This pinion drives the output gear of a wing servo and takes its torque from a wheel fixed on its lower end. Heights are from that end, which rests on another gear.
- Fixed pin: 1.48 mm, on which the pinion turns freely.
- Wheel: from 0 to 1.75 mm, tooth roots at 6.2 mm. Its hole can be shaped to suit. It brings 0.33 N m at stall.
- Output gear: from 1.9 to 4.95 mm, 29 teeth, module 0.3, 25°, shift -0.5, at 6.0 mm centres.
- A fixed face at 5.15 mm limits the end float to 0.05 mm.
- Above 1.95 mm the housing leaves a 5 mm round space about the pin.
- 3,000 a year, greased, reversing load.

Forty teeth fit 6.0 mm centres at module 0.3, so the pinion has 11. Its shift of +0.5 balances the gear's and strengthens the roots. They stand at 2.85 mm and leave 0.67 mm of steel round the 1.5 mm bore. Shortened tips keep a land and end at 4.08 mm.

The wheel needs a key that costs no length. I let the same teeth run to the lower end and turn them down to 3.5 mm over 1.75 mm. They key the wheel on eleven flanks, and the step to the full teeth is its shoulder.

Before friction losses the teeth carry 330 / 1.65 = 200 N, so the pinion is 16MnCr5 bar, turned, hobbed from end to end and case hardened. We can't grind so small a bore; it is reamed before hardening and has 0.02 mm of play.

The length is ground to 5.1 mm. A 2.8 mm hub, 0.1 mm high, takes the thrust in place of the tooth ends.

The model, in CadQuery:

```python
"""Pinion 4."""

import math
import cadquery as cq

LEAD_IN = 0.3
SMALL_CHAMFER = 0.1


class Mesh:
    def __init__(self, module, pinion, wheel, angle, pinion_shift, wheel_shift, face, thinning, centres):
        self.module, self.pinion, self.wheel, self.angle = module, pinion, wheel, angle
        self.pinion_shift, self.wheel_shift = pinion_shift, wheel_shift
        self.face, self.thinning, self.centres = face, thinning, centres


MESHES = {
    1: Mesh(0.2, 9, 35, 20, 0.45, -0.45, 0.45, 0.02, 4.4),  # motor pinion to gear 1
    2: Mesh(0.2, 10, 41, 20, 0.5, -0.5, 0.55, 0.02, 5.1),  # gear 1 to gear 2
    3: Mesh(0.2, 13, 37, 25, 0.45, 0.07, 1.05, 0.02, 5.1),  # gear 2 to gear 3
    4: Mesh(0.3, 10, 24, 25, 0.35, -0.35, 1.75, 0.015, 5.1),  # pinion 3 to gear 4
    5: Mesh(0.3, 11, 29, 25, 0.5, -0.5, 3.05, 0.015, 6),  # pinion 4 to the output gear
}
PINION_ADDENDUM = 0.8  # modules; the short tips keep a land of over 0.4 module
BORE_A = 1.1
BORE_B = 1.5
GEAR_BORE = {1: BORE_A, 2: BORE_B, 3: BORE_A, 4: BORE_B}
DECK = 25.75
HUB_H = 0.1
WHEEL_GAP = 0.15
WHEEL_Z = {k: DECK + WHEEL_GAP + sum(MESHES[j].face + WHEEL_GAP for j in range(1, k)) for k in MESHES}
WHEEL_TOP = {k: WHEEL_Z[k] + MESHES[k].face for k in MESHES}
GEAR_TOP = {k: WHEEL_TOP[k + 1] + WHEEL_GAP for k in GEAR_BORE}
HUB_D = {1: 1.65, 2: 2.25, 3: 2.4, 4: 2.8}  # just under each pinion's roots
STUB_D = {3: 3, 4: 3.5}
STUB_CHAMFER = 0.2


def half_section(points):
    """A closed outline of (radius, z) points, to be revolved about Z."""
    return cq.Workplane("XZ").polyline(points).close()


def mouth(d, z, way, size=LEAD_IN):
    """The half section of a lead-in chamfer on a bore that opens at z; way is 1 if it opens upward."""
    return half_section([(0, z), (d / 2 + size, z), (d / 2, z - way * size), (0, z - way * size)])


def rim(d, z, way, size=SMALL_CHAMFER):
    """The half section of a chamfer round toothed work that ends at z; way is 1 at its upper end."""
    return half_section([(d / 2 - size, z), (d / 2 + size, z), (d / 2 + size, z - 2 * way * size)])


def tip_d(module, teeth, shift, addendum=1):
    return module * (teeth + 2 * shift + 2 * addendum)


def pinion_d(k):
    return tip_d(MESHES[k].module, MESHES[k].pinion, MESHES[k].pinion_shift, PINION_ADDENDUM)


def gear_sketch(mesh, teeth, shift, outside, thinner=0):
    """Involute teeth with round roots; one tooth is centred on +X."""
    alpha, pitch_r = math.radians(mesh.angle), mesh.module * teeth / 2
    base_r = pitch_r * math.cos(alpha)
    root_r, tip_r = pitch_r + mesh.module * (shift - 1.25), outside / 2
    start_r = max(base_r, root_r + 0.2 * mesh.module)
    width = mesh.module * (math.pi / 2 + 2 * shift * math.tan(alpha)) - mesh.thinning - thinner

    def involute(angle):
        return math.tan(angle) - angle

    def polar(r, angle):
        return r * math.cos(angle), r * math.sin(angle)

    radii = [start_r + (tip_r - start_r) * (i / 4) ** 1.5 for i in range(5)]
    flank = [(r, width / 2 / pitch_r + involute(alpha) - involute(math.acos(min(base_r / r, 1)))) for r in radii]
    step = 2 * math.pi / teeth
    outline = cq.Workplane("XY")
    for at in (k * step for k in range(teeth)):
        rising = [polar(r, at - half) for r, half in flank]
        falling = [polar(r, at + half) for r, half in reversed(flank)]
        outline = (
            outline.spline(rising)
            .threePointArc(polar(tip_r, at), falling[0])
            .spline(falling)
            .threePointArc(polar(root_r, at + step / 2), polar(start_r, at + step - flank[0][1]))
        )
    return outline.close()


def pinion_sketch(k):
    """The driving pinion of a mesh."""
    return gear_sketch(MESHES[k], MESHES[k].pinion, MESHES[k].pinion_shift, pinion_d(k))


k = 4

face, length = MESHES[k].face, GEAR_TOP[k] - WHEEL_Z[k]
pinion = (
    pinion_sketch(k + 1)
    .extrude(length - HUB_H)
    .cut(cq.Workplane("XY").circle(pinion_d(k + 1)).circle(STUB_D[k] / 2).extrude(face))
    .cut(rim(STUB_D[k], 0, -1, STUB_CHAMFER).revolve())
    .cut(rim(pinion_d(k + 1), length - HUB_H, 1).revolve())
    .union(cq.Workplane("XY").circle(HUB_D[k] / 2).extrude(length))
    .cut(cq.Workplane("XY").circle(GEAR_BORE[k] / 2).extrude(length))
    .cut(mouth(GEAR_BORE[k], length, 1, SMALL_CHAMFER).revolve())
)

result = pinion
```
